This is the upper half of a clamp that grips a 15 mm carbon tube beneath a folded sheet bracket in a robot's forearm. All heights count down from the bracket's underside: the tube's axis is at 11 mm, and the clamp's lower half begins at 9.1 mm. Two M3 screws pass from the bracket into that lower half, 11 mm to each side of the tube's axis. The bracket is flat over a width of 29 mm, and cables beside the clamp limit it to 11 mm along the tube. A 2.1 mm hole in the tube's top faces the middle of this part. The tube must keep its position and angle under a twist of 2.94 N m, even if the grip slips. Two go into each arm, 4,000 a year.

Friction alone can't guarantee the tube's angle, so this part both clamps the tube and locates it. It is a solid block of 6061-T6, 28 × 9.5 × 8.3 mm, milled, drilled and anodised.

Its underside is an arch of 15 mm diameter that seats on the tube. The block ends 8.3 mm below the bracket, which leaves 0.8 mm to the lower half; the screws therefore squeeze the tube before the halves can meet.

Above the tube the crown is 11 − 7.5 = 3.5 mm thick. A 2 mm hole through it holds a pressed spring pin 5 mm long, which passes through the crown and the tube's 1 mm wall. If the grip slipped completely, the pin would carry 2,940/7.5 = 392 N.

The screw holes are 3.2 mm. At the foot of the arch 2.4 mm of metal remains between hole and tube.

CAD program (CadQuery, mm):

```python
"""Clamp cap. x runs along the tube and z up; the bracket's underside is at z = 13.5, the tube's axis at z = 2.5."""

import cadquery as cq

T = 1.5
M3_HOLE = 3.2
BRACKET_TOP = 15
CLAMP_L = 9.5
CLAMP_W = 28
CLAMP_SCREW_Y = 11
CLAMP_SPLIT = 4.4
CLAMP_GAP = 0.8
TUBE_D = 15
TUBE_Z = 2.5
PIN_D = 2
PIN_L = 5
SIDES = (1, -1)

CAP_HOLES = [(0, j * CLAMP_SCREW_Y) for j in SIDES]


def make_clamp_cap():
    bottom = CLAMP_SPLIT + CLAMP_GAP
    top = BRACKET_TOP - T
    tube = cq.Workplane("YZ").center(0, TUBE_Z).circle(TUBE_D / 2).extrude(CLAMP_L, both=True)
    return (
        cq.Workplane("XY", origin=(0, 0, bottom))
        .box(CLAMP_L, CLAMP_W, top - bottom, centered=(True, True, False))
        .cut(tube)
        .faces(">Z")
        .workplane(origin=(0, 0, 0))
        .pushPoints(CAP_HOLES)
        .hole(M3_HOLE)
        .faces(">Z")
        .workplane(origin=(0, 0, 0))
        .hole(PIN_D, PIN_L)
    )


result = make_clamp_cap()
```
